In a benchtop chiller the mains and control boards sit above a removable air filter. With the filter out, a finger can enter through 18 mm wide slots in the cabinet's cheeks, which reach up to z 367. This part keeps it from the boards. In mm, x runs back from the cabinet's front face, y from the centreline, z up from the bench.

- It belongs to the front panel and comes off forwards with it. That panel's inner face is at x 1.2, up to z 387.5, and its cheeks' inner faces are at y ±182.8.
- The bulkhead behind has its front face at x 44.6. Flanges on it reach forward to x 43.4.
- The filter's upper guide ends at z 367.2.
- No gap may admit a 12 mm finger.
- The whole front is earthed here, by one lead near x 28, y 130.
- Light wiring rests on top.
- Quantity: 3,000 a year.

A finger barrier that leaves with the front panel needs small gaps all round, not a tight fit. One L of 1.2 mm DC01 steel does it, cut by laser and bent once.

The floor lies at z 370, 3 mm over the slots and 2.8 mm over the filter's guide. It ends at x 40.6, which leaves 2.8 mm to the flanges on the bulkhead and 4 mm to the bulkhead itself. Each side has 2.8 mm as well. The front can therefore be drawn off without scraping, yet no gap comes near 12 mm.

The front edge turns up 13.5 mm against the inside of the front panel, which gives a flat strip for spot welds. The welds also join the two electrically, so one earth stud in a 4 mm hole at x 28, y 130 serves the whole front. Powder coating comes after welding, with the stud's seat masked so that the terminal touches bare metal.

The part in build123d (millimetres):

```python
"""Console floor."""

from build123d import *

X = Vector(1, 0, 0)
Y = Vector(0, 1, 0)
Z = Vector(0, 0, 1)
SIDES, CUT, UP = (-1, 1), Mode.SUBTRACT, (Align.CENTER, Align.CENTER, Align.MIN)
L = 655
HW = 184
H = 514
T, TB, R = 1.2, 2, 2  # panel sheet, base sheet, inside bend radius
CLINCH = {4: (5.4, 7.9, 2), 6: (8.7, 11, 4)}  # self-clinching nuts: hole, body, height
DECK = 20
BULK, WRAP = 44.6, L - 43  # front face of the bulkhead, front edge of the rear panel
BACK, REAR_IN = BULK + T, L - T
EAR_Y = 168
EAR_Z = 490
FRONT_SCREW_Z = (100, 300)
SLOT_Z = (38, 367)
LID_PIN_X = 21
LID_PIN_Y = 127
LOOM_Y = 101
ACCESS_SCREW = (128, 501)
CHIN_Z = 387.5
COIL_Z = 155
FIN = 0.15
FIN_PITCH = 3
FINS = 79
COIL_HW = ((FINS - 1) * FIN_PITCH + FIN) / 2
COIL_SCREW = (141, 95)
SHROUD_SCREW = (118, 80)
FAN_MOTOR_X = 197
COMP_X = 300
COMP_FEET = [(COMP_X + u, v, DECK) for u in (-50.8, 50.8) for v in (-82.5, 82.5)]  # 4 x 6.5 inch
EVAP_Z = 348
FOAM = 10
LOW_Z = EVAP_Z - 77
SOLENOID = Vector(385, 125, LOW_Z)
STAND_X = SOLENOID.X + 10
TANK_Z = (325, 452)
SHELF_Z = TANK_Z[0] - FOAM
LEG_X = 402
LEG_Y = -70
PUMP = Plane((518, 5, DECK + 76.2), (1, 0, 0), (0, 1, 0))  # NEMA 48 shaft height
MOTOR_FEET = [(PUMP.origin.X + u, v, DECK) for u in (-54, 54) for v in (-125, -55)]
MAINS = Vector(L, 0, 190)
FOOT_BOLTS = [(58, y, DECK) for y in (-135, 0, 135)]
FAN_BOLTS = [(FAN_MOTOR_X, s * 77, DECK) for s in SIDES]
LEG_BOLT, STAND_BOLT = (LEG_X + 16, LEG_Y, DECK), (STAND_X + 18, SOLENOID.Y, DECK)
BASE_SCREWS = [(L, y, 8.5) for y in (-140, 0, 140)]
SHELF_SCREWS = [(L, y, SHELF_Z - 16) for y in (-140, -25)]
LID_SCREWS = [(L, s * 150, H - 12) for s in SIDES]
MAINS_SCREWS = [MAINS + (0, 0, s * 36) for s in SIDES]
ACCESS_SCREWS = [(BACK, s * ACCESS_SCREW[0], ACCESS_SCREW[1]) for s in SIDES]
COIL_SCREWS = [(BACK, s * COIL_SCREW[0], COIL_Z + k * COIL_SCREW[1]) for s in SIDES for k in SIDES]
LID_PINS = [(LID_PIN_X, s * LID_PIN_Y, H) for s in SIDES]
SHROUD_SCREWS = {s: [(SHROUD_SCREW[0], s * (COIL_HW + T), COIL_Z + k * SHROUD_SCREW[1]) for k in SIDES] for s in SIDES}
NUTS = {  # by panel: thread, sheet, the screws' way, places on the face that they enter
    "Base": [(6, TB, -Z, [*FOOT_BOLTS, *FAN_BOLTS, *COMP_FEET, *MOTOR_FEET, LEG_BOLT, STAND_BOLT]), (4, TB, -X, [(REAR_IN, y, z) for _, y, z in BASE_SCREWS])],
    "Bulkhead": [(4, T, -X, COIL_SCREWS + ACCESS_SCREWS), (4, T, -Z, [(x, y, H - T) for x, y, _ in LID_PINS])],
    "Front panel": [(4, T, -X, [(BULK, s * EAR_Y, z) for s in SIDES for z in (*FRONT_SCREW_Z, EAR_Z)])],
    "Rear panel": [(4, T, -X, LID_SCREWS + MAINS_SCREWS)],
    "Right panel": [(4, T, -X, [(WRAP, -EAR_Y, EAR_Z)])], "Left panel": [(4, T, -X, [(WRAP, EAR_Y, EAR_Z)])],
    "Shelf": [(4, TB, -X, [(REAR_IN, y, z) for _, y, z in SHELF_SCREWS])],
    "Coil plate-1": [(4, T, -Y, SHROUD_SCREWS[1])], "Coil plate-2": [(4, T, Y, SHROUD_SCREWS[-1])]}
EARTHS = {  # panel, the stud's foot, its way, sheet, and the way that each terminal on it points; paint is masked round each
    "supply": ("Base", (632, -20, DECK - TB), Z, TB, [-Y]),  # the supply's earth has this stud to itself
    "base": ("Base", (632, 20, DECK - TB), Z, TB, [Y]),
    "stand": ("Base", (460, 162, DECK - TB), Z, TB, [-X]),
    "pump": ("Base", (472, 125, DECK - TB), Z, TB, [Y * 0.6 - X, -Y * 0.6 - X]),
    "motors": ("Base", (285, 160, DECK - TB), Z, TB, [X, -X]),
    "rear": ("Rear panel", (L, 20, 60), -X, T, [Y]),
    "rim": ("Rear panel", (L, 150, 470), -X, T, [-Y]),
    "bulkhead": ("Bulkhead", (BACK, 150, 420), -X, T, [-Y - Z * 0.5, -Z]),
    "console": ("Bulkhead", (BACK, 150, 440), -X, T, [-Y]),
    "access": ("Access panel", (BACK, 0, 503), X, T, [-Y - Z]),
    "right": ("Right panel", (125, -171, H), -Z, T, [Y]),
    "left": ("Left panel", (125, 171, H), -Z, T, [-Y]),
    "top": ("Top", (L + T, 120, H + 9), -X, T, [-Y]),
    "front": ("Console floor", (28, 130, SLOT_Z[1] + 3), Z, T, [Y - X * 0.6])}
MOUNT_HOLE = 4.8
PUSH_MOUNTS = {  # nylon saddles for cable ties, which keep the wires off the steel: panel, place on its face, the side that it stands on, the wires' way
    "mains": ("Bulkhead", (BULK, LOOM_Y, 430), -X, Z),
    "stand 1": ("Valve stand", (STAND_X + TB, SOLENOID.Y, 220), X, Z), "stand 2": ("Valve stand", (STAND_X + TB, SOLENOID.Y, 95), X, Z),
    "deck 1": ("Base", (360, 155, DECK), Z, X), "deck 2": ("Base", (215, 130, DECK), Z, X), "deck 3": ("Base", (110, -162, DECK), Z, X), "deck 4": ("Base", (230, -138, DECK), Z, X),
    "leg": ("Shelf", (LEG_X + TB, LEG_Y, 235), X, Z), "shelf": ("Shelf", (540, -55, SHELF_Z - TB), -Z, X),
    "leg edge": ("Shelf", (LEG_X + TB, LEG_Y - 15, 275), X, Y - Z * 0.5), "stand edge": ("Valve stand", (STAND_X + TB, SOLENOID.Y + 11, 185), X, Y - Z * 0.5)}


def toward(at, way, x=None):
    return Location(Plane(Vector(at), x_dir=x, z_dir=Vector(way)))


def rods(d, length, way, *places, mode=Mode.ADD):
    with Locations(*[toward(p, way) for p in places]):
        Cylinder(d / 2, length, align=UP, mode=mode)


def holes(d, depth, way, *places):
    rods(d, depth, way, *places, mode=CUT)


def rounded(p, radii):
    """Lines through the points p, with a radius at each corner."""
    at = p[0]
    for a, b, c, r in zip(p, p[1:], p[2:], radii):
        u, v = (b - a).normalized(), (c - b).normalized()
        back = r * (u - v).length / (u + v).length
        Line(at, b - u * back)
        TangentArc(b - u * back, at := b + v * back, tangent=u)
    Line(at, p[-1])


def bent(plane, corners, span, t=T, r=R):
    """A bent strip from the corners of one of its faces; the sheet lies to their left."""
    p = [Vector(c) for c in corners]
    left = [Z.cross(b - a).normalized() for a, b in zip(p, p[1:])]
    other = [c + (m + n) * (t / (1 + m.dot(n))) for c, m, n in zip(p, left[:1] + left, left + left[-1:])]
    radii = [r + t * (m.cross(n).Z > 0) for m, n in zip(left, left[1:])]
    with BuildSketch(plane.offset(min(span))) as s:
        with BuildLine():
            rounded(p, radii)
            rounded(other, [2 * r + t - q for q in radii])
            Line(p[0], other[0])
            Line(p[-1], other[-1])
        make_face()
    extrude(s.sketch, abs(span[1] - span[0]), dir=plane.z_dir)


def fixings(panel):
    """The holes for a panel's clinch nuts, earth studs and tie mounts."""
    for d, t, way, places in NUTS.get(panel, []):
        holes(CLINCH[d][0], t, way, *places)
    for on, at, way, t, _ in EARTHS.values():
        if on == panel:
            holes(4, t, way, at)
    for on, at, side, _ in PUSH_MOUNTS.values():
        if on == panel:
            holes(MOUNT_HOLE, TB, -side, at)


with BuildPart() as p:
    bent(Plane.XZ, [(T, CHIN_Z - 4), (T, SLOT_Z[1] + 3), (BULK - 4, SLOT_Z[1] + 3)], (4 - HW, HW - 4))
    fixings("Console floor")

result = p.part
```
